The crusher's frame hangs between feet that stand outside its side plates. Design the upright plate of a rear foot, which lies against the side plate.

Zero is the foot's outer end at the top of its sole; x runs toward the machine's middle and z upward. The sole is 780 mm long. The side plate offers 66 mm holes for M64 bolts at (126, 141), (489, 141), (162, 715) and (679, 417), with washers 115 mm across, and 30 mm holes for locating pins at (121, 417) and (488, 237). Three 20 mm gussets are welded on outside at x = 17, 370 and 756, the first two 642 mm high and the last 342. Stay clear of a cover whose lower edge runs from (681, 677) to (830, 591).

The pad under the sole pushes up with 120 kN, 117 mm out from the side plate. Forty-eight a year.

The pad's load tips the foot with 120 kN x 117 mm = 14 kN m. Between the lowest and the highest bolt there are 574 mm, so the pull is about 25 kN, little for an M64. Reaching those holes is what shapes the plate.

It is as long as the sole, 780 mm, and rises to 783 mm at the outer end, so the washer at 715 still lies wholly on it. Toward the machine's middle it drops along a slope to 484 mm. That clears the cover and still backs the bolt at 417 and the short gusset.

I cut it by plasma from 30 mm S355. The bolt and pin holes are not cut with the outline: welding the gussets and sole would pull them out of place. They are drilled after the foot is welded and relieved, so that they meet the side plate's holes.

The model, in build123d:

```python
"""Rear foot plate."""

import math
from build123d import *

BEAM = 300
PLATE = 20  # stiffeners, stops, soles, gussets and brackets
FRAME_HOLE = 66
FOOT_ONLY_BOLTS = [(-1209, 491), (-846, 491)]
FOOT_PINS, FOOT_PIN_D = [(-1214, 767), (-847, 587), (1639, 494), (2010, 793)], 30
FOOT_T = 30
FOOT_LONG = 780
REAR_FOOT_X = -1335
PAD = (730, 200, 10)
SOLE_TOP = BEAM + PAD[2] + 2 * PLATE
WINDOW_AT = (-513, 1144)
POCKET_SLOPE = 30
REAR_BOLTS = [(-532, 398), (65, 398), (-631, 0), (-532, -398), (65, -398)]
EDGE_BREAK = 0.25  # ground by hand on the cut edges of pieces that are too long to tumble
Y = Vector(0, 1, 0)
Z = Vector(0, 0, 1)
CUT = Mode.SUBTRACT
STANDING = (Align.CENTER, Align.CENTER, Align.MIN)


def swung(point, angle, origin=(0, 0)):
    """A point (x, z) turned from x toward z, then counted from origin."""
    c, s = math.cos(math.radians(angle)), math.sin(math.radians(angle))
    return (origin[0] + point[0] * c - point[1] * s, origin[1] + point[0] * s + point[1] * c)


def facing(point, way):
    """The place of a round part whose z points that way."""
    way = Vector(way)
    return Plane(point, x_dir=Z.cross(way) if way.Y else Y, z_dir=way).location


def on_rear(point):
    return swung(point, -POCKET_SLOPE, WINDOW_AT)


def outline(*corners, r=0):
    """A closed sketch through corners (x, y) or (x, y, radius); r rounds those that name no radius."""
    with BuildSketch(mode=Mode.PRIVATE) as flat:
        Polygon(*[corner[:2] for corner in corners], align=None)
        for corner in corners:
            if radius := corner[2] if len(corner) > 2 else r:
                fillet(flat.vertices().sort_by_distance((*corner[:2], 0))[0], radius)
    return flat.sketch


def across(sketch, y0, y1, mode=Mode.ADD):
    """Extrudes a side view from y0 to y1."""
    extrude(Plane.XZ.offset(-y0) * sketch, amount=y1 - y0, dir=Y, mode=mode)


def boss(points, way, d, length, mode=Mode.ADD):
    with Locations(*[facing(point, way) for point in points]):
        Cylinder(d / 2, length, align=STANDING, mode=mode)


def drill(points, way, d, depth):
    boss(points, way, d, depth, CUT)


def break_edges(plate, way, round_holes=False):
    """Breaks the cut edges of both faces that are square to way."""
    levels = plate.faces().group_by(Axis((0, 0, 0), way))
    wires = [wire for face in levels[0] + levels[-1] for wire in [face.outer_wire(), *[opening for opening in face.inner_wires() if round_holes or len(opening.edges()) > 1]]]
    chamfer([edge for wire in wires for edge in wire.edges()], EDGE_BREAK)


def foot_plate(shape, end, bolts, pins):
    with BuildPart() as plate:
        across(shape, -FOOT_T / 2, FOOT_T / 2)
        break_edges(plate, Y)
        for points, d in ((bolts, FRAME_HOLE), (pins, FOOT_PIN_D)):
            drill([(x - end, -FOOT_T / 2, z - SOLE_TOP) for x, z in points], Y, d, FOOT_T)
    return plate.part


shape = outline((0, 0), (FOOT_LONG, 0), (FOOT_LONG, 484, 6), (629, 484, 10), (464, 715, 10), (464, 783, 6), (0, 783, 6))

result = foot_plate(shape, REAR_FOOT_X, FOOT_ONLY_BOLTS + [on_rear(p) for p in REAR_BOLTS[3:]], FOOT_PINS[:2])
```
